A stone saw's bed stands on feet that stick out from its side walls. Each foot needs two braces to keep it from bending up.

- Foot: steel plate 160 wide and 20 thick, reaching 105 out from a vertical steel wall 12 thick.
- Datum: the corner where wall and foot's top meet, at the foot's middle.
- A jack screw with an M20 nut stands 58 out on the middle line. An M16 floor anchor stands 86 out and 35 to one side. Spanners must reach both from above and outside.
- The braces stand 62 to each side of the middle.
- On one foot a flange crosses the wall 104 above the foot.
- Load: up to 20 kN upward at the jack screw, for one foot.
- Wet floor with stone slurry.
- 1440 a year.

The jack screw's 20 kN acts 58 mm from the wall, so the two braces share 1.16 kN m. I make each a triangle of 10 mm S235 plate, 90 high at the wall and 92 long on the foot. Two upright sections of 10 x 90 have a modulus of 27,000 mm³, which gives 43 MPa even if the foot itself carries nothing.

The height of 90 passes 14 mm under the flange. The length stops 13 mm short of the foot's edge, which leaves room for a weld round the end. The sharp tips are cut off, to 15 wide at the top and 10 high at the toe, because a thin point would burn away in welding. The sloping edge leaves the space above nut and anchor open to a spanner.

The part is a flat laser-cut profile with no holes and no bends. It is the same for the left and the right of a foot, and is welded to both plates and painted with the bed. Its inner corner is square and seats only where foot and wall have no weld yet. So foot and braces are tacked first, and the seam between foot and wall then runs up to each brace and stops there.

CAD program (FreeCAD, mm):

```python
"""Gusset. Its origin is the corner of wall and foot's top in the brace's own middle, 62 to one side of the foot's middle; y runs out from the wall and z up."""

import FreeCAD as App
import Part
from FreeCAD import Vector

WEB = 10
GUSSET_REACH = 92
GUSSET_HEIGHT = 90
GUSSET_TIP = 15


def slab(x, outline, thickness):
    points = [Vector(x, y, z) for y, z in outline]
    face = Part.Face(Part.makePolygon(points + points[:1]))
    return face.extrude(Vector(thickness, 0, 0))


def make_gusset():
    return slab(-WEB / 2, [(0, 0), (GUSSET_REACH, 0), (GUSSET_REACH, WEB), (GUSSET_TIP, GUSSET_HEIGHT), (0, GUSSET_HEIGHT)], WEB)


result = make_gusset()
Part.show(result)
```
